We need a plate that carries the robot's type, serial number and ratings. It goes on the flat upright side of the connector box at the robot's base, which is painted steel sheet 3 mm thick. The box has two M3 threads for it, 80 mm apart on a level line. Taking the point midway between them as datum, the flat side is free for 50 mm to the left and right and 70 mm up and down. The datum is 112 mm above the underside of the robot's base. Installers read the plate standing up, and wipe it clean of weld dust and splashed water. It carries no load. It must stay legible for the robot's life and must not rust at its edges or holes. We need 400 a year.

Nothing loads this plate, so corrosion and legibility decide it. I choose aluminium 5052-H32, 1 mm thick: it won't rust where a screw or a cloth wears through the paint, and it lies flat on the box. It is laser-cut, tumbled to take the burr off, and painted dark grey. A laser then engraves the data through the paint down to the bright metal, because weld dust under a cloth would rub a print away.

The outline is 92 × 50 mm. That puts each hole's centre 6 mm from the end, so a 5.5 mm screw head sits wholly on the plate. Between the heads about 74 mm of width stays free for text over the full height. The capitals must be 6 mm high: an installer who stands 1 m off, with eyes 1.6 m up, reads them from 1.8 m and so far aslant that they look 3.3 mm high, and normal sight needs 2.6 mm. Five lines at a pitch of 9 mm take 42 of the 50 mm. The size also keeps clear of the limits of the flat side all round. The two holes are 3.4 mm, which gives the M3 screws some play, and the corners have a 3 mm radius so that they don't catch a cloth.

CAD program (build123d, mm):

```python
"""Rating plate, drawn lying on its back. From the point midway between the threads, x runs to the right, y up and z out from the box."""

from typing import NamedTuple
from build123d import *

PITCH = {3: 0.5, 4: 0.7, 5: 0.8, 6: 1, 8: 1.25, 10: 1.5, 12: 1.75, 16: 2}
CLEARANCE = {3: 3.4, 4: 4.5, 5: 5.5, 6: 6.6, 8: 9, 10: 11, 12: 14, 16: 17.5, 20: 22}


def level(z, x=0, y=0):
    """A face that looks up."""
    return Plane((x, y, z), (1, 0, 0), (0, 0, 1))


def on(plane, x=0, y=0, z=0, angle=0):
    return Plane(plane.location * Pos(x, y, z) * Rot(0, 0, angle))


def grid(xs, ys):
    return [(x, y) for x in xs for y in ys]


class Screws(NamedTuple):
    plane: Plane  # the joint face, looking toward the heads
    points: list
    size: int
    grip: float
    length: int
    washer: float = 0

    @property
    def thread(self):
        return self.length - self.grip - self.washer + 2 * PITCH[self.size]

    @property
    def drilled(self):
        return self.thread + 3 * PITCH[self.size]


def outline(points, plane=Plane.XY, radius=0):
    face = Face(Wire.make_polygon([(*p, 0) for p in points]))
    face = face if face.normal_at().Z > 0 else Face(Wire.make_polygon([(*p, 0) for p in points[::-1]]))
    return plane * (face.fillet_2d(radius, face.vertices()) if radius else face)


def panel(x0, x1, y0, y1, plane=Plane.XY, radius=0):
    return outline([(x0, y0), (x1, y0), (x1, y1), (x0, y1)], plane, radius)


def square(width, height, plane=Plane.XY, radius=0):
    return panel(-width / 2, width / 2, -height / 2, height / 2, plane, radius)


def rods(plane, points, d, z0, z1):
    return [Solid.make_cylinder(d / 2, z1 - z0, on(plane, x, y, z0)) for x, y in points]


def holes(plane, points, d, z0, z1):
    add(rods(plane, points, d, z0, z1), mode=Mode.SUBTRACT)


def clear(*sets):
    for s in sets:
        holes(s.plane, s.points, CLEARANCE[s.size], -0.5, s.grip + 0.5)


RATING_PLATE = (92, 50, 1)
RATING_HOLES = Screws(level(0), grid((-40, 40), (0,)), 3, RATING_PLATE[2], 5)

with BuildPart() as plate:
    extrude(square(*RATING_PLATE[:2], radius=3), RATING_PLATE[2])
    clear(RATING_HOLES)

result = plate.part
```
